Lid for a small gearbox in a toy's foot. Places are (y, z); x counts outward, and the case's plate ends at x = 7.5. All in mm.

- Three fixed 1.5 shafts at (5.5, 17), (14.1, 14.2) and (21.6, 18.1) end at x = 19.5. Steady them; each sees under 8 N.
- The gears on them have tip radii of 7.3, 6.8 and 6.3. Their hubs end at x = 17.7, 17.7 and 15.2, and need a stop.
- A 3 mm axle at (23, 10) turns at 180 rpm in the lid. Its gear, radius 6.1, ends at x = 10.
- The plate spans y -20.4 to 31.4 and z 4.6 to 28.8. Over the motor, 8.85 each side of y = -3.5, it rises to x = 10.1. The motor's shaft and its pinion, tip radius 2.6, stand there at (-3.5, 17) and end at x = 17.5.
- 2.3 x 8 screws come through the plate at (-16.6, 21) and (12.5, 24.2), with 3.9 recesses 0.9 deep.
- The foot's 3.6 pegs, 0.9 long, meet the lid there from outside.
- 200,000 a year.

An axle turns in this lid without a bush, so I mould it in acetal, which runs dry on steel. It is a tray with a 1.8 mm floor from x = 17.8 to 19.6 and a rim of about 1 mm.

The three shafts show as the lid goes on, and chamfered 1.55 mm holes catch them. Two hubs stop against the floor with 0.1 mm of play. The third ends lower, so a boss reaches down to x = 15.3 to meet it. The axle's hole is 3.1 mm.

The rim has two gaps. It steps over the raised plate at the motor, and it is cut away round the axle's gear, whose teeth come down to z = 3.9, below the plate's edge.

Each screw bites in a post with a 3.8 mm spigot, 0.8 mm long, that locates the lid on the plate. On the outside a 3.7 mm socket over each post takes the foot's peg.

CAD program (CadQuery, mm):

```python
"""Left gearbox lid."""

import math
import cadquery as cq

DRAFT = 0.75  # bosses, ribs and pockets
PILOT_D = 1.85
PILOT_DEEP = 19
PIN_DRAFT = 0.6
LEAD_IN = 0.4
POST_D, SPIGOT_D, SPIGOT_H = 4.8, 3.8, 0.8  # the post's spigot locates the lid on the plate


def box(u0, u1, v0, v1):
    return [(u0, v0), (u1, v0), (u1, v1), (u0, v1)]


def polar(centre, radius, degrees):
    return centre[0] + radius * math.cos(math.radians(degrees)), centre[1] + radius * math.sin(math.radians(degrees))


def tan(degrees):
    return math.tan(math.radians(degrees))


PIN_PLAY = 0.1
WHEEL_D = 20
AXLE = (23, WHEEL_D / 2)
AXLE_D = 3
MODULE = 0.5
STAGES = [(8, 28), (10, 26), (10, 24), (10, 23)]  # pinion and wheel teeth, from the motor on
SPANS = [MODULE * (pinion + wheel) / 2 for pinion, wheel in STAGES]
GEAR_W = 2.2
GEAR_STEP = 2.5
PLATE = (4.9, 7.5)  # the gearbox's plate, from and to
LID = (17.8, 19.6)
GEAR_X = [PLATE[1] + 0.3 + GEAR_STEP * k for k in (3, 2, 1, 0)]  # inner face of each stage
GEAR_PIN_D = 1.5
MOTOR_FLATS = 15.1
MOTOR_BOSS_H = 1.6
MOTOR = (-3.5, 17)
MOTOR_SHAFT_L = 9
MOTOR_X = GEAR_X[0] + GEAR_W - MOTOR_SHAFT_L  # the pinion is pressed on flush
CASE_WALL = 1.2
CRADLE_HALF = MOTOR_FLATS / 2 + 0.1 + CASE_WALL
CASE_SCREWS, CASE_PEG_D, CASE_PEG_H = [(-16.6, 21), (12.5, 24.2)], 3.6, 0.9


def meeting(a, ra, b, rb):
    """The upper place that is ra from a and rb from b."""
    span = math.dist(a, b)
    return polar(a, ra, math.degrees(math.atan2(b[1] - a[1], b[0] - a[0]) + math.acos((ra**2 + span**2 - rb**2) / (2 * ra * span))))


SHAFTS = [MOTOR, polar(MOTOR, SPANS[0], 0)]
SHAFTS += [polar(SHAFTS[1], SPANS[1], -18)]
SHAFTS += [meeting(SHAFTS[2], SPANS[2], AXLE, SPANS[3]), AXLE]
CASE = [(-12.7, 5.4, 6), (17, 4.6), (31.4, 4.6, 2), (31.4, 15, 6), (27.5, 26.6, 6), (-1.5, 28.8, 20), (-12, 27.1, 6), (-20.4, 23.6, 3), (-20.4, 17.6, 3),
        (-12.7, 15)]


def rod(at, start, end, d, draft=0):
    """A round bar along x of diameter d at its start, which narrows by its draft."""
    base, along, length = cq.Vector(start, *at), cq.Vector(math.copysign(1, end - start), 0, 0), abs(end - start)
    if draft:
        return cq.Workplane(obj=cq.Solid.makeCone(d / 2, d / 2 - length * tan(draft), length, base, along))
    return cq.Workplane(obj=cq.Solid.makeCylinder(d / 2, length, base, along))


def inset_corners(points, inset):
    """The corners of an outline, moved inward: one point for a sharp corner, the three of its arc for a round one."""
    flat = [cq.Vector(p[0], p[1]) for p in points]
    turn = math.copysign(1, sum(a.cross(b).z for a, b in zip(flat, flat[1:] + flat[:1])))
    corners = []
    for k, p in enumerate(flat):
        a, b = (p - flat[k - 1]).normalized(), (flat[(k + 1) % len(flat)] - p).normalized()
        bend = math.atan2(a.cross(b).z, a.dot(b))
        inward = cq.Vector(-(a + b).y, (a + b).x).normalized() * turn
        p = p + inward * (inset / math.cos(bend / 2))
        if len(points[k]) == 2:
            corners.append([p])
            continue
        r = max(points[k][2] - inset * math.copysign(1, bend * turn), 0.2)
        leg = r * abs(math.tan(bend / 2))
        corners.append([p - a * leg, p + (b - a).normalized() * (r / math.cos(bend / 2) - r), p + b * leg])
    return [[(p.x, p.y) for p in corner] for corner in corners]


def contour(points, h, inset=0):
    """A closed outline at height h; a third number in a point rounds that corner."""
    corners = inset_corners(points, inset)
    outline = cq.Workplane("YZ", origin=(h, 0, 0)).moveTo(*corners[0][0])
    for corner, following in zip(corners, corners[1:] + corners[:1]):
        if len(corner) == 3:
            outline = outline.threePointArc(corner[1], corner[2])
        outline = outline.lineTo(*following[0])
    return outline.close().val()


def prism(points, start, end, draft, inset=0):
    """An outline drawn out from start to end, which narrows by its draft."""
    sections = [contour(points, start, inset), contour(points, end, inset + abs(end - start) * tan(draft))]
    return cq.Workplane(obj=cq.Solid.makeLoft(sections, True))


def bore(at, start, end, d, lead=LEAD_IN):
    """A hole with a lead-in chamfer at its start."""
    return rod(at, start, end, d).union(rod(at, start, start + math.copysign(lead + 0.1, end - start), d + 2 * lead, 45))


def pilot(at, floor, top=0):
    return rod(at, top, min(floor, top + PILOT_DEEP), PILOT_D, PIN_DRAFT)


def motor_band(start, end, grown=0):
    """The strip of the gearbox that lies over the motor."""
    return cq.Workplane("YZ", origin=(start, 0, 0)).moveTo(MOTOR[0], 20).rect(2 * (CRADLE_HALF + grown), 40).extrude(end - start)


def over_deck():
    """Where the lid's rim steps over the motor's deck."""
    return motor_band(PLATE[1], MOTOR_X + MOTOR_BOSS_H + 0.05, 0.5)


def make_left_gearbox_lid():
    """Covers the gears and steadies their shafts, which show in its funnelled holes as it goes on."""
    (toe_y, toe_z), (top_y, top_z) = CASE_SCREWS

    room = prism(CASE, PLATE[1], LID[0], PIN_DRAFT, 1)
    for p in CASE_SCREWS:
        room = room.cut(rod(p, PLATE[1], LID[0], POST_D - 0.4, -DRAFT))
    for tie in (box(toe_y - 5, toe_y + 1, toe_z - 6, toe_z + 6), box(top_y - 1.9, top_y + 1.9, top_z, top_z + 5)):
        room = room.cut(prism(tie, PLATE[1], LID[0], -DRAFT))
    room = room.cut(rod(SHAFTS[3], LID[0] - GEAR_STEP, LID[0], 4, -DRAFT))  # reaches down to the third gear's hub

    lid = (
        prism(CASE, PLATE[1], LID[1], PIN_DRAFT)
        .cut(room)
        .cut(over_deck())
        .cut(rod(AXLE, PLATE[1], GEAR_X[2], 13.4, DRAFT))  # the axle gear dips through the rim
    )
    for p in CASE_SCREWS:
        lid = (
            lid.union(rod(p, PLATE[1], PLATE[1] - SPIGOT_H, SPIGOT_D))
            .cut(pilot(p, LID[1] - CASE_PEG_H - 1.5, PLATE[1] - SPIGOT_H))
            .cut(rod(p, LID[1] - CASE_PEG_H - 0.1, LID[1], CASE_PEG_D + 0.1))
        )
    for p, x in zip(SHAFTS[1:4], (LID[0], LID[0], LID[0] - GEAR_STEP)):
        lid = lid.cut(bore(p, x, LID[1], GEAR_PIN_D + 0.05))
    return lid.cut(bore(AXLE, *LID, AXLE_D + PIN_PLAY))


result = make_left_gearbox_lid()
```
